Design the fixed half of a rotary joint that feeds water at 414 MPa into a turning cutting head. z = 0 is its lower, open end.

- Held by a 31.75 mm clamp, z = 18 to 33, against 4 N m of seal drag.
- Supply tube on top, at z = 50: 9/16-18 UNF port, 60 degree seat, gland tightened to 34 N m.
- A nut with an M26x1 thread, 6.5 mm long, screws on from below and bears on the end face. It carries 6.6 kN.
- Inside, a seal retainer from z = 2 to 17.5: head 18 mm across and 4.5 long, then M16x1 up to z = 14 and a plain nose. The head must centre it. A 1.5 mm hole in the nose, at z = 14.5, lets out what leaks along the stem.
- Above it a backup ring and a seal, both 8 mm outside, z = 17.5 to 21.5. The seal's top 1.5 mm are a lip, 6.3 mm outside, with an O-ring round it. It goes in from below.
- A rotating 4.5 mm stem ends at z = 22.2.
- A worn seal must show outside before pressure builds up behind it.
- Spray; 200 a year.

The 8 mm seal bore is the largest one under full pressure. In a 31.75 mm body its wall sees √3 x 414 x 15.75/14.75 = 766 MPa, so the steel is 17-4PH with a 1000 MPa yield. Every cut loads the bore anew, and yield alone doesn't keep it from cracking by fatigue. So the body is autofrettaged at 750 MPa: the bore yields from 1000 / (√3 x 15.75/14.75) = 541 MPa on, and is left in compression. All the seats are round and share one axis, so the body is turned.

The 18 mm register is H7 and centres the retainer; the M16 thread only holds it. The seal bore has a 20 degree lead-in so that the O-ring isn't cut on its way in. It ends at z = 22.6, 0.4 mm past the stem, with a 1.5 mm radius where a sharp corner would raise the stress.

Round the retainer's nose the thread is relieved into a gallery. A 1.5 mm weep hole leads out of it, so a leaking seal drips where it can be seen. A second one vents the supply port.

The top 13.5 mm are a hexagon, 28.6 mm across flats. A spanner on it takes the gland's 34 N m, and the clamp doesn't have to.

The part in build123d (millimetres):

```python
"""Inlet swivel body."""

from math import radians, tan
from build123d import *

DRILL_POINT = tan(radians(31)) / 2  # length of a 118 degree point, in diameters
LEAD_IN = 0.5
EDGE = 0.8
TUBE_BORE = 2.1
TUBE_TIP = 3.2
GLAND_M = 14.29
PORT_DEPTH, ENGAGE, SEAT_SLOPE = 11.2, 12.7, tan(radians(30))
PORT_THREAD = 9
PORT_DRILL = 12.9
WEEP_D = 1.5
SEAT_D = TUBE_TIP + 2 * (ENGAGE - PORT_DEPTH) * SEAT_SLOPE
INLET_D = 31.75
INLET_L = 50
INLET_HEX_L = 13.5
SWIVEL_AF = 28.575
SWIVEL_M = 26
SWIVEL_THREAD = 6.5
RELIEF_W = 1.5
RELIEF_OVER = 0.2
RELIEF_UNDER = 0.7
STEM_L = 22.2
RETAINER_Z = 2
RETAINER_L = 15.5
RETAINER_M = 16
RETAINER_PILOT = 18
RETAINER_HEAD = 4.5
JOURNAL_RECESS = (9.4, 2)
BUSH_L = 10
PACKING_D = 8
PACKING_LEAD = (0.2, 0.55)
PACKING_FLOOR, PACKING_R = 22.6, 1.5  # the radius keeps the wet corner of the seal's bore to 780 MPa
BUSH_Z, BACKUP_Z = RETAINER_Z + JOURNAL_RECESS[1], RETAINER_Z + RETAINER_L
GALLERY_Z = BUSH_Z + BUSH_L
SWIVEL_SHOULDER = SWIVEL_THREAD + RELIEF_W
UP, DOWN = (Align.CENTER, Align.CENTER, Align.MIN), (Align.CENTER, Align.CENTER, Align.MAX)
FLIP = Rot(180, 0, 0)
BACK = Rot(90, 0, 0)


def up(z):
    return Pos(0, 0, z)


def profile(*points):
    """A section in the XZ plane; for a turned piece, (radius, height) points."""
    with BuildSketch(Plane.XZ) as section:
        with BuildLine():
            Polyline(*points, close=True)
        make_face()
    return section.sketch


def blended(section, corner, radius):
    """The same with one of its corners rounded."""
    face = section.face()
    return face.fillet_2d(radius, face.vertices().sort_by_distance((corner[0], 0, corner[1]))[:1])


def bore(places, d, depth):
    """Holes that go down from each place."""
    with Locations(*places):
        Cylinder(d / 2, depth, align=DOWN, mode=Mode.SUBTRACT)


def round_cut(places, *points):
    """Takes a turned form, given as (radius, height) points, out at each place."""
    with BuildPart(mode=Mode.PRIVATE) as form:
        revolve(profile(*points), Axis.Z)
    add([place * form.part for place in places], mode=Mode.SUBTRACT)


def seat(places, d, depth):
    """A bore with a lead-in."""
    r = d / 2
    round_cut(places, (0, 0), (r + LEAD_IN, 0), (r, -LEAD_IN), (r, -depth), (0, -depth))


def water_port(place, passage):
    """A 1/4 inch high-pressure port, 9/16-18 UNF with a 60 degree seat, and its passage."""
    r, m, core = TUBE_BORE / 2, GLAND_M / 2, PORT_DRILL / 2
    round_cut([place], (0, 0), (m, 0), (m, -PORT_THREAD), (core, -PORT_THREAD), (core, -PORT_DEPTH), (SEAT_D / 2, -PORT_DEPTH),
              (r, -PORT_DEPTH - (SEAT_D / 2 - r) / SEAT_SLOPE), (r, -passage), (0, -passage - DRILL_POINT * TUBE_BORE))


def weep(port, side, out):
    """Mouth and depth of the hole that vents a port behind its thread, should the cone leak."""
    return port * up(1 - PORT_DEPTH) * side * up(out), out - PORT_DRILL / 2 + 1


def vent(z, side, outside, inside):
    """The same through a round wall."""
    return up(z) * side * up(outside / 2), (outside - inside) / 2 + 1


def weep_holes(holes):
    for mouth, depth in holes:
        bore([mouth], WEEP_D, depth)


def undercut(z, m, width):
    """The relief at the floor of an inside thread; z is its upper side."""
    bore([up(z)], m + 2 * RELIEF_OVER, width)


INLET_WEEPS = [weep(up(INLET_L), BACK, SWIVEL_AF / 2), vent(GALLERY_Z + WEEP_D, BACK, INLET_D, RETAINER_M)]


def seal_cavity():
    """In a swivel body: the retainer's register H7 and M16x1, the gallery, and the seal's bore with a 20 degree lead-in and a rounded floor"""
    r, (flare, lead) = PACKING_D / 2, PACKING_LEAD
    seat([FLIP], RETAINER_PILOT, RETAINER_Z + RETAINER_HEAD + LEAD_IN)
    bore([FLIP], RETAINER_M, BACKUP_Z)
    undercut(BACKUP_Z, RETAINER_M, BACKUP_Z - GALLERY_Z)
    section = profile((0, BACKUP_Z), (r + flare, BACKUP_Z), (r, BACKUP_Z + lead), (r, PACKING_FLOOR), (0, PACKING_FLOOR))
    revolve(blended(section, (r, PACKING_FLOOR), PACKING_R), Axis.Z, mode=Mode.SUBTRACT)


def fine_thread(m, start, end, lead):
    """Points of a section, going up: an outside thread with a chamfer at its start and the relief past its end."""
    r, way = m / 2, 1 if end > start else -1
    return [(r - lead, start), (r, start + way * lead), (r, end), (r - RELIEF_UNDER, end), (r - RELIEF_UNDER, end + way * RELIEF_W)][::way]


def swivel_thread():
    return profile((0, 0), *fine_thread(SWIVEL_M, 0, SWIVEL_THREAD, 0.3), (0, SWIVEL_SHOULDER))


with BuildPart() as body:
    with Locations(up(SWIVEL_SHOULDER)):
        Cylinder(INLET_D / 2, INLET_L - SWIVEL_SHOULDER, align=UP)
    chamfer(body.edges().filter_by(GeomType.CIRCLE), EDGE)
    with BuildSketch(Plane.XY.offset(INLET_L)):
        Circle(INLET_D)
        RegularPolygon(SWIVEL_AF / 2, 6, major_radius=False, mode=Mode.SUBTRACT)
    extrude(amount=-INLET_HEX_L, mode=Mode.SUBTRACT)
    revolve(swivel_thread(), Axis.Z)
    seal_cavity()
    water_port(up(INLET_L), INLET_L - STEM_L)
    weep_holes(INLET_WEEPS)

result = body.part
```
